- Hand crank that raises a bench top; it pulls off when not in use.
- Datum: the outer face of the frame bracket, on the shaft's axis; distances run outward.
- Shaft: steel hexagon, 9.525 mm across flats, ending at 26 mm. A sprung 2.5 mm ball stands 0.8 mm out of one flat at 21.3 mm and must hold the crank on.
- Bearing: a plastic bush from 0 to 16 mm. Its bore tapers from 18.2 mm at the outer end to 17.75 mm at the bracket. It takes the hand's side force.
- The bench top ends at 26 mm, and its underside is 32 mm above the axis. Fingers need about 25 mm between it and the moving arm.
- Grip: 86 mm long; turns on a shoulder screw with an M8 thread, 13 mm long, parallel to the shaft.
- Torque: up to 4.1 N m, with at most 50 N at the hand. Abuse: 200 N at the grip.
- 5,000 a year.

4.1 N m at 50 N needs at least 82 mm of radius. I take 100 mm, which brings the hand to 41 N.

The shape has a long hub and a bent arm, so I cast it in aluminium A380 and broach the socket. The arm steps outward by 23 mm on its way to the grip and passes the bench top at just over 25 mm along the shaft, or about 24.5 mm on the slant. It is 14 mm thick, cored from the outer side to 4 mm walls. At 200 N its root sees about 22 MPa in bending. The twist is worse: the middle of the grip lies about 57 mm off the line that the open arm twists about, just behind the floor of its pocket, and 200 N there makes 11 N m, or about 55 MPa of shear in the open, cored section. Together that is about 100 MPa, against a yield of about 160 MPa for A380, so the arm holds.

The hub's end is an 18 mm journal, tapered like the bush so that it draws from the die. A shoulder, 0.2 mm clear of the bush, limits how far it goes in. The 9.6 mm hexagon socket is 19.5 mm long with a 12 mm countersunk mouth to find the shaft.

Beyond the socket the hub is cored wider. The ball springs out behind the cone between the two, and a firm pull rides it back in.

CAD program (FreeCAD, mm):

```python
"""Crank. z = 0 is the hub's outer end, 60 mm out from the bracket's face, and z runs towards the bracket.

CRANK_X and BRACKET_X are measured from the middle of the bench.
"""

import FreeCAD as App
import Part
from FreeCAD import Vector
from math import acos, atan, atan2, cos, hypot, radians, sin, tan

M8 = 8
BRACKET_X = 574
CAST_DRAFT = 2
CRANK_X, CRANK_R, DISH = -634, 100, 23
ARM_T, ARM_ROOT_D, ARM_END_D, ARM_WALL = 14, 22, 18, 4
CRANK_BUSH_L, CRANK_JOURNAL_D, CRANK_PLAY, HUB_DRAFT = 16, 18, 0.2, 0.8
CRANK_HUB_L = -CRANK_X - BRACKET_X - 0.5
CRANK_SHOULDER = -CRANK_X - BRACKET_X - CRANK_BUSH_L - CRANK_PLAY
SOCKET, SOCKET_L, SOCKET_MOUTH, HUB_CORE_D = 9.6, 19.5, 12, 14.6


def turned(profile):
    """A body of revolution about z, from points (radius, z)."""
    points = [Vector(r, 0, z) for r, z in profile]
    face = Part.Face(Part.makePolygon(points + points[:1]))
    return face.revolve(Vector(0, 0, 0), Vector(0, 0, 1), 360)


def drafted(r, length, angle):
    """The radius at the far end of a drafted round."""
    return r - length * tan(radians(angle))


def under_arm(z):
    """All that lies below the dished arm's outer face, raised by z."""
    root, end = ARM_ROOT_D / 2 + 1, CRANK_R - ARM_END_D / 2 - 1
    profile = [(-CRANK_R, z), (root, z), (end, z - DISH), (2 * CRANK_R, z - DISH), (2 * CRANK_R, -CRANK_R), (-CRANK_R, -CRANK_R)]
    points = [Vector(x, -CRANK_R, height) for x, height in profile]
    face = Part.Face(Part.makePolygon(points + points[:1]))
    return face.extrude(Vector(0, 2 * CRANK_R, 0))


def outline(rounds, z):
    """The wire at height z drawn tight around circles (x, y, radius), listed anticlockwise."""
    normals = [
        atan2(y1 - y0, x1 - x0) - acos((r0 - r1) / hypot(x1 - x0, y1 - y0))
        for (x0, y0, r0), (x1, y1, r1) in zip(rounds, rounds[1:] + rounds[:1])
    ]
    arcs = [
        Part.ArcOfCircle(Part.Circle(Vector(x, y, z), Vector(0, 0, 1), r), start, end)
        for (x, y, r), start, end in zip(rounds, normals[-1:] + normals[:-1], normals)
    ]
    edges = []
    for arc, following in zip(arcs, arcs[1:] + arcs[:1]):
        edges += [arc.toShape(), Part.LineSegment(arc.EndPoint, following.StartPoint).toShape()]
    return Part.Wire(edges)


def dished(plan, depth, edge_r):
    """A plan drawn up with draft, to that depth above the arm's outer face."""
    height = DISH + 2 * ARM_T
    top = [(x, y, drafted(r, height, CAST_DRAFT)) for x, y, r in plan]
    body = Part.makeLoft([outline(plan, -DISH), outline(top, height - DISH)], True, True)
    body = body.common(under_arm(depth))
    # The rim of the upper face, without the creases across the arm
    rim = [edge for edge in body.Edges if edge.BoundBox.ZMin > 1 - DISH and edge.BoundBox.XLength > 0.1]
    return body.makeFillet(edge_r, rim)


def arm_pocket():
    """The arm is cored from its outer side"""
    root, end = (ARM_ROOT_D / 2 + 2, ARM_ROOT_D / 2 - ARM_WALL), (CRANK_R - ARM_END_D / 2 - 2, ARM_END_D / 2 - ARM_WALL)
    corner_r = 2.5
    lean = atan((root[1] - end[1]) / (end[0] - root[0]))
    inset = corner_r / cos(lean)
    root_x, root_y = root[0] + corner_r, root[1] - corner_r * tan(lean) - inset
    end_x, end_y = end[0] - corner_r, end[1] + corner_r * tan(lean) - inset
    corners = [(root_x, -root_y), (end_x, -end_y), (end_x, end_y), (root_x, root_y)]
    return dished([(x, y, corner_r) for x, y in corners], ARM_T - ARM_WALL, 0.8)


def crank_casting():
    hub, journal, socket = ARM_ROOT_D / 2, CRANK_JOURNAL_D / 2, CRANK_HUB_L - SOCKET_L
    core = drafted(HUB_CORE_D / 2, socket, 1.6)
    wide = drafted(hub, DISH, -CAST_DRAFT)
    plan = [(0, 0, wide), (CRANK_R, 0, ARM_END_D / 2)]
    arm = dished(plan, ARM_T, 1.5).cut(under_arm(0)).cut(arm_pocket())
    body = arm.fuse(
        turned([(0, 0), (hub + 0.2, 0), (drafted(hub, CRANK_SHOULDER, HUB_DRAFT), CRANK_SHOULDER), (journal, CRANK_SHOULDER),
                (drafted(journal, CRANK_HUB_L - CRANK_SHOULDER, HUB_DRAFT), CRANK_HUB_L), (0, CRANK_HUB_L)])
    ).removeSplitter()
    # The detent's ball drops behind the cone at the end of the hub's core
    return body.cut(
        turned([(0, 0), (HUB_CORE_D / 2, 0), (core, socket - core + SOCKET / 2), (SOCKET / 2 - 0.2, socket + 0.2),
                (drafted(SOCKET / 2 - 0.2, SOCKET_L, 2), CRANK_HUB_L), (0, CRANK_HUB_L)])
    )


corner = SOCKET / 2 / cos(radians(30))
hexagon = Part.makePolygon([Vector(corner * cos(radians(a)), corner * sin(radians(a)), 0) for a in range(0, 360, 60)] + [Vector(corner, 0, 0)])
socket = Part.Face(hexagon).extrude(Vector(0, 0, CRANK_HUB_L))
mouth = Part.makeCone(0, SOCKET_MOUTH / 2, SOCKET_MOUTH / 2, Vector(0, 0, CRANK_HUB_L - SOCKET_MOUTH / 2))
handle_hole = Part.makeCylinder(M8 / 2, ARM_T + 2, Vector(CRANK_R, 0, -DISH - 1))

result = crank_casting().cut(socket).cut(mouth).cut(handle_hole).removeSplitter()
Part.show(result)
```
